Design the cap for a spray tank's filler, opened with wet gloves many times a day. The neck is 102 mm across and 19 mm high, with a 92 mm bore. Its right-hand thread has 5 mm pitch, 2 mm depth, a 1 mm crest and 30 degree flanks, and a plain pilot forms the last 6 mm. A sponge ring, 99 x 88 mm and 3 mm thick, seals on the neck's top at 2 mm thick; about 2 N m of hand torque does that. The ring should stay in the cap.

The pump draws the tank down, so air must enter through a bought two-way valve: it snaps into a 4 mm hole in a 3 mm wall, its 14 mm flap lies underneath, and its stem stands 3 mm above. The stem mustn't get knocked. Our moulds have no unscrewing core. Pesticides and sun attack it.

Pesticides suggest polypropylene, which few of them attack. Plain polypropylene turns brittle in the sun, so the grade must be UV-stabilised; its life in the sun is to be tested. The body is injection-moulded; with no unscrewing core, its thread is cut afterwards.

The cap is 110 mm across with a 3 mm top. Grit will get into the thread, so it has 0.5 mm of play on each side. The seat for the sponge ring is 0.8 mm smaller than the ring, which keeps it in the cap. It lies 21 mm above the neck's foot, 2 mm over the neck's top, as the squeezed ring needs.

For wet gloves there are eight shallow finger hollows round the skirt. They are only about 0.7 mm deep, so the wall behind the thread stays sound.

The middle of the top is sunk 4 mm over a 78 mm circle. The valve's stem stands in this dish and ends 1 mm below the cap's top, safe from knocks. Round its 4 mm hole, three 2 mm holes lead air down to the flap.

CAD program (CadQuery, mm):

```python
"""Filler cap."""

import math
import cadquery as cq

THREAD_FLANK = 30
NECK_D = 102
NECK_H = 19
CAP_PITCH, CAP_THREAD_H, CAP_CREST, CAP_PLAY = 5, 2, 1, 0.5  # the neck's coarse thread, and the cap's play on each side
CAP_D, CAP_WALL, CAP_RIM_Z, CAP_DISH_D, CAP_DISH, CAP_FLUTES = 110, 3, 2, 78, 4, 8
VENT_STEM_D, VENT_D, VENT_R, VENTS = 4, 2, 4.5, 3  # for a two-way valve, whose flap lies under the holes
GASKET_SEAT = 1.1
SPONGE_SET = 2


def tan(degrees):
    return math.tan(math.radians(degrees))


def thread_groove(bottom_r, bottom_w, depth, start, turns, pitch):
    """One solid for each turn of a right-handed groove about z; depth runs from its bottom to its mouth."""
    flare = abs(depth) * tan(THREAD_FLANK)
    groove = (
        cq.Workplane("XZ")
        .polyline([
            (bottom_r, -bottom_w / 2),
            (bottom_r + depth, -bottom_w / 2 - flare),
            (bottom_r + depth, bottom_w / 2 + flare),
            (bottom_r, bottom_w / 2),
        ])
        .close()
        .sweep(cq.Workplane(obj=cq.Wire.makeHelix(pitch, pitch, bottom_r)), isFrenet=True)
    )
    return [groove.translate((0, 0, start + k * pitch)) for k in range(turns)]


CAP_RELIEF = 1.5 * CAP_PITCH
CAP_GROOVE_Z = CAP_PITCH / 2 + CAP_PLAY * tan(THREAD_FLANK) - 0.02  # along the neck: the gasket lifts the cap onto the thread's flanks


def cap_core_d(d):
    return d - 2 * (CAP_THREAD_H - CAP_PLAY)


def seat_d(d):
    """The gasket's seat at the bottom of a cap stays as moulded, a little under the thread's core."""
    return cap_core_d(d) - 0.8


def cap_bore(d, mouth, bottom):
    """A cap's bore from its mouth inward. Its thread is cut, as the moulds have no unscrewing core"""
    r, core, seat = d / 2 + CAP_PLAY + 0.1, cap_core_d(d) / 2, seat_d(d) / 2
    step = bottom - GASKET_SEAT
    relief = step - CAP_RELIEF
    return [(r, mouth), (core, mouth + r - core), (core, relief), (r, relief), (r, step), (seat, step), (seat, bottom)]


def cap_grooves(d, start):
    return thread_groove(d / 2 + CAP_PLAY, CAP_CREST, -CAP_THREAD_H - 0.1, start, 3, CAP_PITCH)


r, under, dish = CAP_D / 2, NECK_H + SPONGE_SET, CAP_DISH_D / 2
top = under + CAP_WALL

cap = (
    cq.Workplane("XZ")
    .polyline([
        (0, top - CAP_DISH),
        (dish - 3, top - CAP_DISH),
        (dish, top),
        (r - 0.4, top),
        (r, CAP_RIM_Z),
        *cap_bore(NECK_D, CAP_RIM_Z, under),
        (dish + 1.5, under),
        (dish - 1.5, under - CAP_DISH),
        (0, under - CAP_DISH),
    ])
    .close()
    .revolve(360, (0, 0, 0), (0, 1, 0))
    .edges(">Z")
    .edges(cq.selectors.RadiusNthSelector(-1))
    .fillet(2.5)
)

# finger flats
flat = cq.Workplane(obj=cq.Solid.makeCone(40, 40.4, top, pnt=cq.Vector(r + 39.2, 0, 6)))
for k in range(CAP_FLUTES):
    cap = cap.cut(flat.rotate((0, 0, 0), (0, 0, 1), (k + 0.5) * 360 / CAP_FLUTES))

cap = cap.cut(cq.Workplane("XY").circle(VENT_STEM_D / 2).extrude(top))
cap = cap.cut(cq.Workplane("XY").polarArray(VENT_R, 0, 360, VENTS).circle(VENT_D / 2).extrude(top))  # air comes in as the pump draws

for groove in cap_grooves(NECK_D, CAP_GROOVE_Z - CAP_PITCH / 2):
    cap = cap.cut(groove.rotate((0, 0, 0), (0, 0, 1), 180))

result = cap
```
